The housing of a balancing cylinder is clamped together by four M12 tie rods. Your plate closes its rear end and passes the rods' pull into the shell.

The shell is 2 mm sheet, an oval with round ends of 150 mm outside radius whose centres lie 90 mm apart. The plate is welded to its end. From the oval's middle, the rods pass at 150 mm to either side and 104 mm above and below, outside the shell, with nuts 18 mm across flats behind the plate.

In work the rods pull with 34 kN together. If the oil reaches its relief pressure, it is 52 kN. The unit swings between two lugs that stand 335 mm apart, so the plate must be narrower than that. It is exposed to foundry spray. One per robot, 400 a year.

Each rod pulls with 8.5 kN in work and 13 kN at relief pressure, about 12 mm outside the shell's wall. That small lever decides the thickness.

If 60 mm of plate width carries each rod, 8 mm gives 6 x 8,500 x 12 / (60 x 8²) = 160 MPa in work and about 245 MPa at relief pressure. S355 bears both. At 6 mm the relief case would pass 430 MPa and bend the plate.

These sums take the oil's pull alone, but the nuts load the plate too. They must clamp with more than 8.5 kN a rod, or the housing works loose. The 40 kN usual for an M12 of class 8.8 would give 750 MPa and bend the plate. So the nuts are tightened to 12 kN a rod, about 0.2 x 12 kN x 12 mm = 29 N m, which gives 225 MPa. The oil then mostly relieves the clamped housing. Even if a fifth of its 13 kN at relief pressure is added to the rod, 14.6 kN gives 275 MPa, which S355 bears. The assembly drawing must state this torque.

The outline is 330 mm wide, 5 mm less than the gap between the lugs, and 404 mm high. It covers the whole oval and leaves 15 mm from each rod's centre to the side. Large radii follow the shell's round ends.

Laser cutting gives outline and four 13.5 mm holes in one step, with no machining. The plate is painted after it is welded to the shell, so that the seam is covered too.

CAD program (CadQuery, mm):

```python
"""Rear plate."""

import cadquery as cq

CLEARANCE = {3: 3.4, 4: 4.5, 5: 5.5, 6: 6.6, 8: 9, 10: 11, 12: 13.5, 16: 17.5}

REAR_PLATE_T = 8
TIE_RODS, TIE_ROD_D = [(x, y) for x in (-150, 150) for y in (-104, 104)], 12
END_PLATE = [(165, -122), (165, 122), (70, 202), (-70, 202), (-165, 122), (-165, -122), (-70, -202), (70, -202)]

result = (
    cq.Workplane("XY")
    .polyline(END_PLATE)
    .close()
    .extrude(REAR_PLATE_T)
    .edges("|Z and (>X or <X)")
    .fillet(14)
    .edges("|Z and (>Y or <Y)")
    .fillet(110)
    .faces(">Z")
    .workplane(origin=(0, 0, REAR_PLATE_T))
    .pushPoints(TIE_RODS)
    .hole(CLEARANCE[TIE_ROD_D])
)
```
